A small display and two rubber keys sit in the sloping face of a hand-held instrument whose housing is split down the middle. This part frames them. Dimensions are from the centre of its back face, y up the slope.
- Housing recess: 22.2 x 28.2 mm, corners rounded to about 5 mm below and 1.5 mm above. The housing's face round it is 1.75 mm above the back at the split and falls 2.5° to each side, to about 1.27 mm at the recess's long sides. The frame's face must finish flush with it.
- Under the recess each half has a slot from y -7.1 to 12.1, 1.45 mm deep, reaching 12.3 mm from the centreline.
- Display glass: 18.6 x 11.6 mm, centred at y 5.3, its top 0.15 mm below the back.
- Keys: 6.6 mm across at x ±4.75, y -5.3; their 9.4 mm skirts press on the back.
- A 0.5 mm adhesive PC film covers the face.
- The housing must come apart for repair without damage.
- 30,000 a year.

Glue would tie the two housing halves together, so the frame is trapped between them instead. A tab along each side, 19 mm long and 1.4 mm thick, reaches 1.2 mm past the frame's edge into the housing's slot. When the halves part, it comes free.

The tabs start 9.9 mm from the centreline, which clears the display glass by 0.6 mm and the key skirts by 0.45 mm. They also hold the frame down against the push of the skirts.

The plate is 22 x 28 mm and 1.2 mm thick at the centreline. With the film on, it ends 0.05 mm below the housing's skin at the split. But the skin falls away to the sides, and on a flat plate the film would stand 0.43 mm proud along the long edges. So the plate's top is crowned across its width, down to 0.75 mm thick at the long edges, a radius of 135 mm. The film bends to that easily and lies within 0.1 mm of the skin. The display opening is 15.5 x 10 mm, so it hides the edge of the glass, and the key holes leave 0.1 mm all round. I mould it in PC, the same plastic as the film stuck to it, with the gate on a tab's end, out of sight.

The part in CadQuery (millimetres):

```python
"""Bezel."""

import cadquery as cq

BEZEL_W = 22
BEZEL_L = 28
BEZEL_T = 1.2
CROWN_R = 135  # the top follows the housing, which falls away to both sides: 0.75 thick at the long edges
WINDOW_Y = 5.3
TAB_X, TAB_Y, TAB_T = (9.9, 12.2), (-7, 12), 1.4  # the bezel's tabs, caught in slots of both halves
KEYS, KEY_D = [(-4.75, -5.3), (4.75, -5.3)], 6.6


crown = (
    cq.Workplane("XZ", origin=(0, BEZEL_L, BEZEL_T - CROWN_R))
    .circle(CROWN_R)
    .extrude(2 * BEZEL_L)
)

panel = (
    cq.Workplane("XY")
    .box(BEZEL_W, BEZEL_L, 2 * BEZEL_T, centered=(True, True, False))  # the crown trims it to BEZEL_T
    .edges("|Z").edges("<Y").fillet(5)
    .edges("|Z").edges(">Y").fillet(1.5)
    .faces(">Z").workplane(origin=(0, 0, 0))
    .pushPoints(KEYS)
    .hole(KEY_D + 0.2)
    .intersect(crown)
)

window = (
    cq.Workplane("XY", origin=(0, WINDOW_Y, 0))
    .rect(15.5, 10)
    .extrude(2 * BEZEL_T)
    .edges("|Z").fillet(0.6)
)

tab = (
    cq.Workplane("XY", origin=(TAB_X[0], TAB_Y[0], 0))
    .rect(TAB_X[1] - TAB_X[0], TAB_Y[1] - TAB_Y[0], centered=False)
    .extrude(-TAB_T)
    .edges("|Z").fillet(0.5)
)

bezel = panel.cut(window).union(tab).union(tab.mirror("YZ"))

result = bezel
```
